Please design the dome that covers the nose of a paint atomizer and clamps its shaping cap. Datum: the body's front face, 79 mm outside; forwards positive.

A stainless turbine housing stands out of the body: 65.9 mm across, with a 1.5 mm cord O-ring at 1.5 to 3.5, then a male M65 x 1 thread from 6.5 to 13. The shaping cap in front of it is 63.6 mm across up to 31.7, has a 45° shoulder down to 57 mm at 35, and shows outside from 37, where its own nose cone starts at 57 mm. That cone slopes back 35° from the plane of the face.

Shaping air at 4 bar lies inside. The dome stands at 60 kV in paint mist, and is unscrewed by hand for cleaning, often and with solvent. It may be up to 90 mm across. We build 300 a year.

At 60 kV any sharp edge sprays charge, and paint sticks to anything rough. So the outside is one smooth line: 79 mm like the body, an R20 arc, then a 35° cone that runs flush into the cap's. Left plain, that line would end in two sharp edges, 90° at the back and 55° at the front, which can spray charge and cut a hand. So the back one is rounded to R0.3 and the front one to R0.2, which widens the mouths of the joints to body and cap by only 0.3 mm. There are no spanner holes, since it is only tightened by hand. Stainless takes the solvent and the polish, and the whole part is turned. But the housing's thread is stainless too, and solvent washes both dry, so that they can gall and seize. So the thread gets a thin film of grease at assembly and again after each cleaning. The grease is silicone-free, since silicone makes craters in paint.

Inside, a 66 mm bore 5.5 mm long slides over the O-ring; its 0.6 mm chamfer leads the ring in. The M65 x 1 thread follows, with a 2 mm relief so that it can be cut cleanly to its end. Over the thread the wall is 7 mm.

Ahead of that a 63.8 mm bore clears the cap, and a 45° seat lands on the cap's shoulder. Tightening the dome therefore both centres and clamps the cap. The back end stops 0.2 mm short of the body, so that the seat takes the load and not that joint.

The part in build123d (millimetres):

```python
"""Dome. z = 0 is its back end, 0.2 in front of the body's front face. Stations (names in _AT, and DOME_FROM) count that face as 76."""

import math
from build123d import *

DOME_D, DOME_AT, DOME_R, DOME_ARC_AT = 79, 76, 20, 95
DOME_BACK_R, DOME_FRONT_R = 0.3, 0.2  # on the outside's two ends: sharp edges would spray charge and cut a hand
NOSE_SLOPE = 35
CAP_SEAM_D = 57
SEAM = 0.2
RELIEF_W = {0.5: 1.3, 0.75: 1.5, 1: 2, 1.5: 2.5}  # thread reliefs, by pitch
RELIEF_UNDER, RELIEF_OVER = {0.5: 0.8, 0.75: 1.2, 1: 1.4, 1.5: 2.2}, 0.3  # on the diameter, outside and inside
STACK_D = 66
CAP_D = 63.6
CAP_SEAT_AT = 111
DOME_SEAL_L = 5.5
DOME_THREAD_Z = (6, 16)
DOME_THREAD = (65, 1)  # stainless on stainless: silicone-free grease at assembly and after each cleaning


def broken(section):
    """A section's corners as (radius, z, radius of the arc that ends there: positive to the left, 0 for a line)."""
    spots, path = [Vector(p[0] / 2, p[1]) for p in section], []
    for k, (here, point) in enumerate(zip(spots, section)):
        size, radius = (*point[2:], 0, 0)[:2]
        back, on = (spots[k - 1] - here).normalized(), (spots[(k + 1) % len(spots)] - here).normalized()
        if radius:
            size = radius / math.tan(math.radians(back.get_angle(on)) / 2)
        if size:
            path += [(*tuple(here + back * size)[:2], 0), (*tuple(here + on * size)[:2], math.copysign(radius, on.cross(back).Z))]
        else:
            path.append((here.X, here.Y, 0))
    return path


def half_section(section):
    path = broken(section)
    with BuildSketch(Plane.XZ) as half:
        with BuildLine():
            for a, b in zip(path[-1:] + path, path):
                if b[2]:
                    RadiusArc(a[:2], b[:2], -b[2])
                else:
                    Line(a[:2], b[:2])
        make_face()
    return half.sketch


def groove(*grooves):
    for mouth, root, z0, z1 in grooves:
        mouth += math.copysign(0.2, mouth - root)
        revolve(half_section([(root, z0), (mouth, z0), (mouth, z1), (root, z1)]), Axis.Z, mode=Mode.SUBTRACT)


def threaded(size, start, shoulder, inside=False):
    """A thread that runs from start toward a shoulder, and the relief before the shoulder."""
    d, pitch = size
    end = shoulder + math.copysign(RELIEF_W[pitch], start - shoulder)
    return (d, pitch, start, end), (d, d + RELIEF_OVER if inside else d - RELIEF_UNDER[pitch], *sorted((end, shoulder)))


DOME_CORNER_AT = DOME_ARC_AT + DOME_R * math.tan(math.radians(90 - NOSE_SLOPE) / 2)


def nose_at(d):
    """The station at which the nose cone has this diameter."""
    return DOME_CORNER_AT + (DOME_D - d) / 2 * math.tan(math.radians(NOSE_SLOPE))


CAP_CONE_AT = CAP_SEAT_AT - (CAP_D - CAP_SEAM_D) / 2  # the dome clamps the cap on a 45 degree seat
DOME_FROM = DOME_AT + SEAM
DOME_L = nose_at(CAP_SEAM_D + SEAM) - DOME_FROM
DOME = [
    (STACK_D, 0, 0.6), (DOME_D, 0, 0, DOME_BACK_R), (DOME_D, DOME_CORNER_AT - DOME_FROM, 0, DOME_R), (CAP_SEAM_D + SEAM, DOME_L, 0, DOME_FRONT_R),
    (CAP_SEAM_D + SEAM, CAP_SEAT_AT - SEAM / 2 - DOME_FROM), (CAP_D + SEAM, CAP_CONE_AT - SEAM / 2 - DOME_FROM), (CAP_D + SEAM, DOME_THREAD_Z[1]),
    (DOME_THREAD[0], DOME_THREAD_Z[1]), (DOME_THREAD[0], DOME_THREAD_Z[0]), (STACK_D, DOME_SEAL_L),
]
DOME_THREADED, DOME_RELIEF = threaded(DOME_THREAD, *DOME_THREAD_Z, inside=True)

with BuildPart() as dome:
    revolve(half_section(DOME), Axis.Z)
    groove(DOME_RELIEF)

result = dome.part
```
